- Raises and lowers the spray column of a painting machine by a toothed rack.
- Rack: module 1.5, 20° pressure angle, with its pitch line 15 mm from the drive shaft's axis.
- Shaft: 14 mm with a 5 mm key. Axial datum is the mounting plate's face, and the shaft stands out 25 mm from it.
- The rack lies between 12.1 and 28 mm from that face. The column's wall begins at 28, and the gear must not touch it.
- Force at the teeth: 800 N continuous, 1,600 N peak, at 0.3 m/s over 300 mm.
- Free play at the teeth: at most 0.25 mm. The rack's tooth gaps are already 0.1 mm wider than nominal.
- Open to paint dust, lightly greased. 30 a year.

A 15 mm pitch radius at module 1.5 means 20 teeth. That leaves about 3.5 mm of steel between the tooth roots and the keyway's corners.

The teeth are 16 mm wide and 14.9 of that meets the rack, ending 1 mm short of the column. At 1,600 N the root stress is about 1,600/(14.9 × 1.5 × 0.32) = 224 MPa, a peak that C45 bears. The continuous load gives half of it.

A 10 mm hub fills the space toward the plate and holds an M4 set screw opposite the keyway. Its diameter is 25.2 mm, just under the 26.25 mm root circle, so the hob runs out over it freely. The blank is turned, the keyway broached and the teeth hobbed, cut 0.1 mm thin. With the rack's 0.1 mm that makes 0.2 mm of play. Blackening leaves the flanks true to size.

CAD program (FreeCAD, mm):

```python
"""Pinion. z = 0 is the hub's free end, set 1 mm off the mounting plate's face; z points away from the plate, toward the column."""

import math
import FreeCAD as App
import Part
from FreeCAD import Vector

X, Y, Z = Vector(1, 0, 0), Vector(0, 1, 0), Vector(0, 0, 1)
SIDES = (-1, 1)

KEYS = {14: (5, 3, 2.3), 19: (6, 3.5, 2.8), 20: (6, 3.5, 2.8), 30: (8, 4, 3.3)}  # DIN 6885: width, depth in shaft, in hub
GEAR_MODULE = 1.5
PINION_TEETH = 20
BACKLASH = 0.1
RACK_PITCH = math.pi * GEAR_MODULE


def turned(profile):
    """A body of revolution about z from its half section, (radius, z)."""
    points = [Vector(r, 0, z) for r, z in profile]
    return Part.Face(Part.makePolygon(points + points[:1])).revolve(Vector(), Z, 360)


PINION_BORE, PINION_HUB, PINION_LENGTH, PINION_TIP = 14, 10, 26, GEAR_MODULE * (PINION_TEETH / 2 + 1)
PINION_BLANK = [(PINION_BORE / 2 + 0.4, 0), (12.2, 0), (12.6, 0.4), (12.6, PINION_HUB), (PINION_TIP, PINION_HUB), (PINION_TIP, PINION_LENGTH),
                (PINION_BORE / 2, PINION_LENGTH), (PINION_BORE / 2, 0.4)]

pitch = GEAR_MODULE * PINION_TEETH / 2
base, root = pitch * math.cos(math.radians(20)), pitch - 1.25 * GEAR_MODULE


def involute(r):
    angle = math.acos(base / max(r, base))
    return math.tan(angle) - angle


def flank(r, side):
    turn = (RACK_PITCH / 2 + BACKLASH) / (2 * pitch) + involute(r) - involute(pitch)
    return Vector(r * math.cos(turn), side * r * math.sin(turn), PINION_HUB)


radii = [base + (PINION_TIP + 0.3 - base) * k / 4 for k in range(5)]
flanks = []
for s in SIDES:
    curve = Part.BSplineCurve()
    curve.interpolate([flank(r, s) for r in radii])
    flanks.append(curve.toShape())
tip_line = Part.makeLine(flank(radii[-1], -1), flank(radii[-1], 1))
root_lines = Part.makePolygon([flank(base, 1), flank(root, 1), flank(root, -1), flank(base, -1)])
outline = Part.Wire([flanks[0], tip_line, flanks[1]] + root_lines.Edges)
gap = Part.Face(outline).extrude(Z * PINION_LENGTH)

# half a tooth pitch round, so that the blank's seam falls in a gap
first = 180 / PINION_TEETH
p = turned(PINION_BLANK).rotated(Vector(), Z, first)
p = p.cut([gap.rotated(Vector(), Z, first + k * 360 / PINION_TEETH) for k in range(PINION_TEETH)])

width, _, depth = KEYS[PINION_BORE]
keyway = Part.makeBox(PINION_BORE / 2 + depth, width, PINION_LENGTH, Vector(0, -width / 2, 0))
screw = Part.makeCylinder(4 / 2, 10, Vector(-PINION_BORE / 2 + 2, 0, PINION_HUB / 2), -X)
p = p.cut(keyway).cut(screw)

result = p
Part.show(result)
```
